- Fixed shaft on which a small measuring arm swings through 44°. Datum: the shoulder behind the arm; distances along the axis.
- Arm's bush: 11.96 mm bore when fitted, 4.8 mm long. A 0.5 mm shim follows it, then washers and an M8 bolt with about 12 mm of thread left to engage. The arm needs about 0.2 mm of end play.
- Spring collar: 16 mm bore, 10 mm wide, directly behind the shoulder. Two M5 screws, 120° apart, press on the shaft 5 mm behind the shoulder.
- Split clamp: 16 mm bore, from 41.4 to 57.4 mm behind the shoulder.
- Torque between collar and clamp up to 1.35 N m. The bolt head also serves to turn the shaft.
- Hand-oiled at most, indoors. 400 a year.

The arm must swing freely while its bolt is fully tight. So the bolt clamps the washers against the end of a journal, and the journal's length sets the play: 4.8 + 0.5 + 0.2 = 5.5 mm.

Shank and journal are turned in one chucking, so they run true to each other. Stainless 303 cuts cleanly and needs no plating that would alter the fits. The shank is 15.97 mm, a sliding fit in collar and clamp; the journal is 11.91 mm, 0.05 mm under the bush.

A flat, 1 mm deep and 8 mm long, takes one of the collar's two screws and stops the collar from turning. The M8 thread is 15 mm deep in a 20 mm hole, leaving a 2 mm wall in the journal. The shaft is 90 mm long overall and stands out 27 mm behind the clamp.

The model, in CadQuery:

```python
"""Pivot shaft. The shoulder lies on z = 0 and the journal points up."""

import cadquery as cq

TAP_DRILL = {3: 2.5, 4: 3.3, 5: 4.2, 8: 6.8}
ARM_T = 3
LEAD_IN = 0.5
SHAFT_D, SHAFT_L, SHAFT_PLAY = 16, 90, 0.03
JOURNAL_D, JOURNAL_PLAY, END_PLAY = 12, 0.09, 0.1  # pressing the bush in closes its bore by 0.04
BUSH_FLANGE_T = 1.5
BUSH_EDGE = 0.3
BUSH_L = ARM_T + 0.3  # proud of the thickest sheet, so that turned faces alone set the end play
SHIM_T = 0.5
JOURNAL_L = BUSH_FLANGE_T + BUSH_L + SHIM_T + 2 * END_PLAY
BOLT_TAPPED, BOLT_DRILLED = 15, 20
COLLAR_W = 10
FLAT_DEPTH, FLAT_L = 1, 8

shaft = (
    cq.Workplane("XY")
    .circle((SHAFT_D - SHAFT_PLAY) / 2)
    .extrude(-(SHAFT_L - JOURNAL_L))
    .edges("%CIRCLE")
    .chamfer(LEAD_IN)
    .faces(">Z")
    .workplane()
    .circle((JOURNAL_D - JOURNAL_PLAY) / 2)
    .extrude(JOURNAL_L)
    .faces(">Z")
    .edges()
    .chamfer(BUSH_EDGE)
    .faces(">Z")
    .workplane()
    .hole(8, BOLT_TAPPED)
    .faces(">Z")
    .workplane()
    .hole(TAP_DRILL[8], BOLT_DRILLED)
)
flat = (
    cq.Workplane("XY")
    .box(2 * FLAT_DEPTH, SHAFT_D, FLAT_L)
    .translate((SHAFT_D / 2, 0, -COLLAR_W / 2))
)

result = shaft.cut(flat)
```
